- Two of these hold a pool robot's floating cable where it enters the roof, so that hauling on it never reaches the plug inside.
- Pull: 200 N upward, from varying directions.
- The cable is 8 mm thick with a soft jacket. It runs through uncut, with a 15 mm plug already moulded on its end.
- Datum: cable axis, z = 0 on the roof's outer face. The roof is 3 mm thick.
- Its hole is 19 mm across, crossed by a slot of 3.3 x 22.3 mm.
- Room below the roof: 28 mm across at the top, widening by 4° a side downward.
- A soft funnel sits on the roof round the cable and must be held down. Its foot is 3.5 mm thick with a 15.8 mm bore, and above the foot its bore is 20.4 mm.
- Chlorinated water; 40,000 a year.

The plug is already on the cable, so the clamp must close round it from the sides. Each half carries two screw bosses on one side and two clearance holes on the other. One mould therefore makes both, and four 2.9 mm screws draw them together.

Four ribs 5 mm apart bite 0.7 mm into the jacket. The 200 N goes from a shoulder 25.2 mm across into the underside of the roof, at about 200/200 = 1 MPa, so the screws don't carry it. A key in the roof's slot stops the clamp turning.

A plain flare from 8 to 13.8 mm, over the 20 mm above the ribs, would let the cable lean by only about 8° when pulled sideways. Pulled further, it would bend over a sharp edge, which can cut the jacket under 200 N. So the bore stays 8 mm wide from the ribs to 8 mm below the top face, and opens from there with a radius of 12 mm, which is 1.5 times the cable, as is usual for a bell mouth. Its edge is rounded by 1 mm, which makes it about 15 mm wide at the top face, and it leads the cable round by about 39°. A pull from further aside still bends the cable tightly over that edge, with only the soft funnel to hold it back. The narrow bore leaves the neck in the roof's hole 5.4 mm thick, twice the other walls. It may sink a little as it cools, which only adds to its play in the hole. The stem passes through the funnel's foot and holds it under a 0.8 mm barb.

PP with 30% glass is stiff and takes up almost no water. The halves are injection moulded, parted on the face where they meet.

CAD program (FreeCAD, mm):

```python
"""Cable clamp. One of two like halves, which the screws draw shut on the jacket; its mouth is a bell. The roof's outer face is at z = FUNNEL_Z here, not at 0."""

import math
import FreeCAD as App
import Part
from FreeCAD import Vector

FINE_DRAFT = 0.6  # bores, bosses and running faces
WALL = 2.5
PILOT = {2.9: 2.3, 3.5: 2.8, 4.2: 3.4}  # thread-forming screws, ISO 7049
CLEAR = {2.9: 3.2, 3.5: 3.9, 4.2: 4.6}
SHELL_WALL = 3
FUNNEL_Z = 251
CABLE_D = 8
CABLE_HOLE_D, CLAMP_KEY, CLAMP_STEM_R, CLAMP_BARB, CLAMP_Z, CLAMP_TOP = 19, (3, 22), 8, 0.8, 218, FUNNEL_Z + 7.5
CLAMP_SCREW_Y, CLAMP_SCREW_Z, CLAMP_WING, CLAMP_BOSS_H = 9, (224, 236), 12.8, 8
CLAMP_RIBS, CLAMP_RIB_PITCH, CLAMP_BITE = 4, 5, 0.7
FUNNEL_FOOT_T = 3.5


def lean(length, angle=FINE_DRAFT):
    """How far a drafted face moves in over this length."""
    return length * math.tan(math.radians(angle))


def at_radius(r, z):
    """A profile point, on the -x side so that the seams fall in the half that is cut away."""
    return Vector(-r, 0, z)


def lathe(edges):
    """Revolves a closed profile about the z axis."""
    return Part.Face(Part.Wire(edges)).revolve(Vector(0, 0, 0), Vector(0, 0, 1), 360)


def boss(d, root, tip, y, z):
    """A round boss or core along x, d across at the tip and wider toward the root."""
    length = abs(tip - root)
    return Part.makeCone(d / 2 + lean(length), d / 2, length, Vector(root, y, z), Vector(tip - root, 0, 0))


def pilot(screw, depth, y, z):
    """A drafted pilot hole along x, with a chamfered mouth at x = 0."""
    r = PILOT[screw] / 2 + lean(screw)
    return [Part.makeCone(r + 0.4, r, 0.4, Vector(0, y, z), Vector(1, 0, 0)),
            Part.makeCone(r, r - lean(depth), depth - 0.4, Vector(0.4, y, z), Vector(1, 0, 0))]


def rectangle(x, y, z):
    """A centred rectangular wire at this height."""
    return Part.makePolygon([Vector(-x / 2, -y / 2, z), Vector(x / 2, -y / 2, z), Vector(x / 2, y / 2, z),
                             Vector(-x / 2, y / 2, z), Vector(-x / 2, -y / 2, z)])


r, seat, barb = CABLE_D / 2, FUNNEL_Z - SHELL_WALL, FUNNEL_Z + FUNNEL_FOOT_T
neck = CABLE_HOLE_D / 2 - 0.15
ribs = [point for k in reversed(range(CLAMP_RIBS)) for z in [CLAMP_Z + 4.5 + k * CLAMP_RIB_PITCH] for point in ((r, z + 1), (r - CLAMP_BITE, z + 0.4), (r - CLAMP_BITE, z - 0.4), (r, z - 1))]

wings = Part.makeBox(WALL, 2 * CLAMP_WING, seat - 1 - CLAMP_Z, Vector(0, -CLAMP_WING, CLAMP_Z))
outline = [(0, CLAMP_Z), (r + WALL, CLAMP_Z), (r + WALL, seat - 5), (r + WALL + 1, seat - WALL), (CLAMP_WING - 0.2, seat - WALL + 0.2), (CLAMP_WING - 0.2, seat), (neck, seat), (neck, FUNNEL_Z - 0.8), (neck - 0.5, FUNNEL_Z - 0.3),
           (CLAMP_STEM_R, FUNNEL_Z - 0.2), (CLAMP_STEM_R, barb), (CLAMP_STEM_R + CLAMP_BARB, barb), (CLAMP_STEM_R + CLAMP_BARB, barb + 0.8), (CLAMP_STEM_R - 0.2, CLAMP_TOP), (0, CLAMP_TOP), (0, CLAMP_Z)]
body = lathe(Part.makePolygon([at_radius(*point) for point in outline]).Edges)

key_h = FUNNEL_Z - 0.3 - seat
key_in = 2 * lean(key_h, 3)
key = Part.makeLoft([rectangle(*CLAMP_KEY, seat), rectangle(CLAMP_KEY[0] - key_in, CLAMP_KEY[1] - key_in, seat + key_h)], True, True)
part = wings.fuse(body).removeSplitter().fuse(key).removeSplitter()

# the bore, whose bell runs into the straight part over a large radius
bend = 1.5 * CABLE_D
angle = math.atan2(3.1, 3.8)
tangent = bend * math.tan(angle / 2)
bell_z = CLAMP_TOP - 3.8
low = (r, bell_z - tangent)
high = (r + tangent * math.sin(angle), bell_z + tangent * math.cos(angle))
middle = (r + bend - bend * math.cos(angle / 2), bell_z - tangent + bend * math.sin(angle / 2))
bore = [low, *ribs, (r, CLAMP_Z + 1), (r + 0.8, CLAMP_Z), (0, CLAMP_Z), (0, CLAMP_TOP), (r + 3.1, CLAMP_TOP), high]
bell = Part.Arc(at_radius(*high), at_radius(*middle), at_radius(*low)).toShape()
part = part.cut(lathe(Part.makePolygon([at_radius(*point) for point in bore]).Edges + [bell])).removeSplitter()

# the mouth's edge, over which the cable bends
top_edges = [e for e in part.Edges if abs(e.CenterOfMass.z - CLAMP_TOP) < 0.01]
mouth = [e for e in top_edges if e.Curve.Radius < r + 3.2]
part = part.Solids[0].makeFillet(1, mouth)

part = part.common(Part.makeBox(20, 40, 60, Vector(0, -20, CLAMP_Z - 10)))

bosses = [boss(6, 0, CLAMP_BOSS_H, CLAMP_SCREW_Y, z) for z in CLAMP_SCREW_Z]
holes = []
for z in CLAMP_SCREW_Z:
    holes += pilot(2.9, CLAMP_BOSS_H, CLAMP_SCREW_Y, z)
    holes.append(boss(CLEAR[2.9], WALL, 0, -CLAMP_SCREW_Y, z))
part = part.fuse(bosses).removeSplitter()
for hole in holes:
    part = part.cut(hole)

result = part.removeSplitter()
Part.show(result)
```
